- The foot of a robot's upper arm. It turns on the shoulder axis between two cheeks 112 mm apart and takes the drive's torque: 157 N m peak.
- Datum: shoulder axis at the arm's centre plane; x forward, y left, z up along the arm.
- Left: a reducer 110 across, flange face at y 25, twelve M4 screws on a 102 circle reaching 7 mm past the flange. Behind it a 24 × 6 bearing for the input shaft, and behind that a wave washer, 1 mm high when fitted.
- Right: a hollow trunnion in a 50 × 65 × 7 bearing, flush with the outside. Cables enter through it and go up the arm.
- Right cheek: a 14 mm stop buffer at (33, 33) in x and z, standing 7 mm off the cheek. Travel from upright: 160° forward, 65° back, plus 2° each end.
- Above: the next casting, 100 × 110, joins at z 63 by M6 screws at (±32, ±46) and 4 mm pins at (40, 36), (−40, −36).
- Below the axis, stay within 62 mm radius.
- 800 a year.

A drum with rooms inside and a flat top is a natural sand casting: A356, cored, then bored from both sides and faced.

The drum is 110 mm wide, which leaves 1 mm to each cheek, and 59.5 mm in radius. The reducer sinks 30 mm into it. That leaves a wall of only 3 to 4 mm round the unit, but the torque does not pass there: it goes through the twelve screws into the floor behind, 157 / (12 × 0.051) = 257 N each. The threads are 8.5 mm deep for the 7 mm of screw.

On the right, the bearing's outer ring is pressed into the hub, because the hub turns under the load. Behind it the casting is hollow, and a 48 × 50 mm opening leads the cables up through the slab that carries the upper arm.

The stop buffer runs in an arc-shaped groove 6.5 mm deep, so the end stop needs no width of its own.

The model, in CadQuery:

```python
"""Arm 2 hub."""

import math
import cadquery as cq

J2_RANGE = (-160, 65)
OVERTRAVEL = 2
DRAFT = math.tan(math.radians(1.1))
STOCK = 2
LEAD_IN = 0.4
PRESS = 0.01
SLIP = 0.01
MARK_W, MARK_DEPTH = 3.4, 1.2  # the grooves that line up at a joint's zero
PITCH = {4: 0.7, 6: 1}
BEARINGS = {"6901": (12, 24, 6), "6810": (50, 65, 7)}
POINT = math.tan(math.radians(20))  # of a 140 degree drill

REDUCER_OD = 110
REDUCER_LENGTH = 34
ARM1_HALF = 56
J2_SEAT = 59
J2_STOP = (47, 45, 7)
STOP_D = 14

ARM2_HALF = 55
ARM2_FRONT = 50
BARREL_R = 59.5
HUB_TOP = 63
WAIST_PINS = [(40, 36), (-40, -36)]
J2_FLANGE_Y = J2_SEAT - REDUCER_LENGTH


def polar(radius, angle, centre=(0, 0)):
    return centre[0] + radius * math.cos(math.radians(angle)), centre[1] + radius * math.sin(math.radians(angle))


def skin_section(y):
    """The barrel and its waist block, drawn in by the draft from the parting at y = 0."""
    inset = DRAFT * abs(y)
    barrel, corner = BARREL_R - inset, 2 - inset
    a, b = ARM2_FRONT - 1.6, HUB_TOP + STOCK + 1 - 2
    right, left = (a, b), (-a, b)
    lean = math.degrees(math.atan2(b, a) - math.acos((BARREL_R - 2) / math.hypot(a, b)))
    middle = (lean + 90) / 2
    return (
        cq.Workplane("XZ", origin=(0, y, 0))
        .moveTo(*polar(barrel, 180 - lean))
        .threePointArc((0, -barrel), polar(barrel, lean))
        .lineTo(*polar(corner, lean, right))
        .threePointArc(polar(corner, middle, right), polar(corner, 90, right))
        .lineTo(*polar(corner, 90, left))
        .threePointArc(polar(corner, 180 - middle, left), polar(corner, 180 - lean, left))
        .close()
        .val()
    )


def stop_groove(stop, travel, cheek):
    """The arc in which a cheek's buffer runs."""
    (radius, angle, height), r = stop, STOP_D / 2 + 0.5
    first, last = angle - travel[1] - OVERTRAVEL, angle - travel[0] + OVERTRAVEL
    start, end = polar(radius + 0.1, first), polar(radius + 0.1, last)
    lead = math.degrees(math.acos(radius / (radius + 0.1)))
    a, b, middle = first + lead, last - lead, (first + last) / 2
    return (
        cq.Workplane("XZ", origin=(0, height + 0.5 - cheek, 0))
        .moveTo(*polar(radius - r, a))
        .lineTo(*polar(r, a - 180, start))
        .threePointArc(polar(r, a - 90, start), polar(r, a, start))
        .lineTo(*polar(radius + r, a))
        .threePointArc(polar(radius + r, middle), polar(radius + r, b))
        .lineTo(*polar(r, b, end))
        .threePointArc(polar(r, b + 90, end), polar(r, b + 180, end))
        .lineTo(*polar(radius - r, b))
        .threePointArc(polar(radius - r, middle), polar(radius - r, a))
        .close()
        .extrude(height)
    )


def holes(spots, size, depth, d, deep):
    """Holes down from the workplane of their spots, each started by a drill of diameter d and full depth deep."""
    profile = [(0, 0), (size / 2, 0), (size / 2, -depth), (d / 2, -depth), (d / 2, -deep), (0, -deep - POINT * d / 2)]
    tool = cq.Workplane("XZ").polyline(profile).close().revolve(360, (0, 0), (0, 1)).val()
    return spots.eachpoint(lambda loc: tool.moved(loc), True)


def tap(spots, size, depth):
    return holes(spots, size, depth, size - PITCH[size], depth + 2 * PITCH[size])


def ream(spots, size, depth):
    return holes(spots, size, depth, size - 0.2, depth + 1)


skin = cq.Workplane(obj=cq.Solid.makeLoft([skin_section(y) for y in (-ARM2_HALF, 0, ARM2_HALF)], True))

room = (
    cq.Workplane("XZ", origin=(0, J2_FLANGE_Y - 12, 0))
    .circle(BARREL_R - 6.5)
    .extrude(J2_FLANGE_Y - 12 + 45)
    .edges("%CIRCLE")
    .fillet(4)
    .cut(cq.Workplane("XY").box(120, 70, 18).translate((0, -15, 51)))  # slab under the waist
)
neck = (
    cq.Workplane("XY", origin=(0, (J2_FLANGE_Y - 13 - 38) / 2, 30))
    .rect(48, J2_FLANGE_Y - 13 + 38)
    .extrude(HUB_TOP + 8 - 30)
    .edges("|Z")
    .fillet(14)
)
room = room.union(neck)

# trunnion bearing and its relief
trunnion_r = (BEARINGS["6810"][1] - PRESS) / 2
cable_side = (
    cq.Workplane("XY")
    .polyline([
        (0, -ARM2_HALF),
        (trunnion_r + LEAD_IN, -ARM2_HALF),
        (trunnion_r, LEAD_IN - ARM2_HALF),
        (trunnion_r, 7 - ARM2_HALF),
        (59 / 2, 7 - ARM2_HALF),
        (59 / 2, -44),
        (0, -44),
    ])
    .close()
    .revolve(360, (0, 0), (0, 1))
)

# reducer and input bearing
reducer_r = (REDUCER_OD + 0.04) / 2
input_r = (BEARINGS["6901"][1] + SLIP) / 2
reducer_side = (
    cq.Workplane("XY")
    .polyline([
        (0, J2_FLANGE_Y - 7),
        (input_r, J2_FLANGE_Y - 7),
        (input_r, J2_FLANGE_Y - LEAD_IN),
        (input_r + LEAD_IN, J2_FLANGE_Y),
        (reducer_r, J2_FLANGE_Y),
        (reducer_r, ARM2_HALF - LEAD_IN),
        (reducer_r + LEAD_IN, ARM2_HALF),
        (0, ARM2_HALF),
    ])
    .close()
    .revolve(360, (0, 0), (0, 1))
)

# a groove along the round face, milled from its end
zero_mark = (
    cq.Workplane("XZ", origin=(0, ARM2_HALF, 0))
    .center(BARREL_R - 1 + MARK_W / 2 - MARK_DEPTH + 1.5, 0)
    .slot2D(3 + MARK_W, MARK_W)
    .extrude(6)
)

waist_seat = cq.Workplane("XY", origin=(0, 0, HUB_TOP)).rect(106, 116).extrude(STOCK + 2)

flange = cq.Workplane("ZX", origin=(0, J2_FLANGE_Y, 0))
waist = cq.Workplane("XY", origin=(0, 0, HUB_TOP))

result = (
    skin
    .cut(room)
    .cut(cable_side)
    .cut(stop_groove(J2_STOP, J2_RANGE, ARM1_HALF))
    .cut(reducer_side)
    .cut(tap(flange.polarArray(102 / 2, 15, 360, 12), 4, 8.5))  # flexspline screws
    .cut(zero_mark)
    .cut(waist_seat)
    .cut(tap(waist.rarray(64, 92, 2, 2), 6, 11.5))  # waist screws
    .cut(ream(waist.pushPoints(WAIST_PINS), 4, 5))  # waist pins
)
```
